A robot's thigh is two servos tail to tail with their shafts parallel, 73 mm apart. Your part grips one servo by its rear end and meets an identical part on the other servo halfway, 36.5 mm behind the shaft.

Heights are from the middle of the servo case. The case is 38 mm high and 20 mm wide, and ends 30 mm behind the shaft. Its top and bottom faces each have four M2 threads, 14 and 28 mm behind the shaft and 15 mm apart; the screws' heads are 1.6 mm high. On the lower side a 20 mm disc turns on the shaft, starting 19.5 mm from the middle, and the next link sweeps past at 22.5 mm. The upper side has 5 mm more room.

The joint between the two parts must bear a stalled servo's 1.8 N m about the shaft's direction. Twelve are needed a year.

The space under the sweeping link decides the thickness. Half the jaw opening is 19.15 mm; 1.5 mm of sheet and a 1.6 mm head bring the stack to 22.25 mm, just inside 22.5 mm. With 2 mm sheet the heads would hit the link. Aluminium 5052 is stiff enough at 1.5 mm, and laser cutting with two bends suits a dozen.

The flanges stop 11 mm behind the shaft, 1 mm short of the turning disc. The jaws are 38.3 mm apart, so the case slides in and eight M2 screws pull the sheet onto it.

The web's inner face lies 5 mm behind the case, which leaves room for a 2.4 mm bolt head or nut. Two M3 bolts, 20 mm apart, join the webs. At stall the joint pries about the edge of the 21 mm wide web: 1.8 N m / 10.5 mm = 171 N, or 86 N a bolt.

The model, in OpenSCAD:

```openscad
// Thigh clip. X = 0 is the shaft and Z = 0 the middle of the case; SERVO_TOP and SERVO_BOTTOM alone count from 2.5 mm above that middle.

$fn = 96;
eps = 0.01;

SERVO_TOP = 16.5;
SERVO_BOTTOM = -21.5;
SERVO_HEIGHT = SERVO_TOP - SERVO_BOTTOM;
CASE_HOLES = [for (x = [-14, -28], y = [-7.5, 7.5]) [x, y]];
SPAN = 25;  // how far the cut for the M2 holes runs up and down, past both flanges
M2_CLEAR = 2.4;
M3_CLEAR = 3.4;
JAW_PLAY = 0.15;  // a side, where two jaws slide over a servo's case; its screws then close them
SHEET_EDGE = 0.3;
THIGH_LENGTH = 73;
CLIP_T = 1.5;
CLIP_WIDTH = 21;
CLIP_END = -11;
CLIP_CORNER = 2;
CLIP_BOLTS = [[0, -10], [0, 10]];
JAW_SPAN = SERVO_HEIGHT / 2 + JAW_PLAY;

web = -THIGH_LENGTH / 2;
bend_x = web + 2 * CLIP_T;  // axes of the two bends
bend_z = JAW_SPAN - CLIP_T;
tip_x = CLIP_END - CLIP_CORNER;  // where the flanges' corners begin
u_end = tip_x - CLIP_CORNER / 2;  // the U stops here, inside the tips

// Side view of the U's outside, bent at one thickness.
module u_outline() {
    hull() {
        for (z = [-bend_z, bend_z])
            translate([bend_x, z])
                circle(2 * CLIP_T);
        translate([bend_x, -JAW_SPAN - CLIP_T])
            square([u_end - bend_x, 2 * (JAW_SPAN + CLIP_T)]);
    }
}

// Space between the jaws, along Z, its bend radius going from r1 to r2.
module jaw_space(h, r1, r2) {
    hull()
        for (x = [bend_x, CLIP_END], z = [-bend_z, bend_z])
            translate([x, z, 0])
                cylinder(h = h, r1 = r1, r2 = r2);
}

// The U, with the inside edges of its sheet chamfered along both sides.
module u_section() {
    rotate([90, 0, 0])
        difference() {
            linear_extrude(CLIP_WIDTH, center = true)
                u_outline();
            translate([0, 0, -CLIP_WIDTH / 2 - eps])
                jaw_space(CLIP_WIDTH + 2 * eps, CLIP_T, CLIP_T);
            for (side = [0, 1])
                mirror([0, 0, side])
                    translate([0, 0, CLIP_WIDTH / 2 - SHEET_EDGE])
                        jaw_space(SHEET_EDGE + eps, CLIP_T, CLIP_T + SHEET_EDGE + eps);
        }
}

// Rounded end of the upper flange, chamfered around its inside face.
module flange_tip() {
    hull()
        for (x = [tip_x - CLIP_CORNER, tip_x], side = [-1, 1])
            translate([x, side * (CLIP_WIDTH / 2 - CLIP_CORNER), JAW_SPAN]) {
                cylinder(h = SHEET_EDGE, r1 = CLIP_CORNER - SHEET_EDGE, r2 = CLIP_CORNER);
                translate([0, 0, SHEET_EDGE])
                    cylinder(h = CLIP_T - SHEET_EDGE, r = CLIP_CORNER);
            }
}

difference() {
    union() {
        u_section();
        flange_tip();
        mirror([0, 0, 1])
            flange_tip();
    }
    for (p = CASE_HOLES)
        translate([p[0], p[1], 0])
            cylinder(h = 2 * SPAN, d = M2_CLEAR, center = true);
    for (p = CLIP_BOLTS)
        translate([web - eps, p[0], p[1]])
            rotate([0, 90, 0])
                cylinder(h = CLIP_T + 2 * eps, d = M3_CLEAR);
}
```
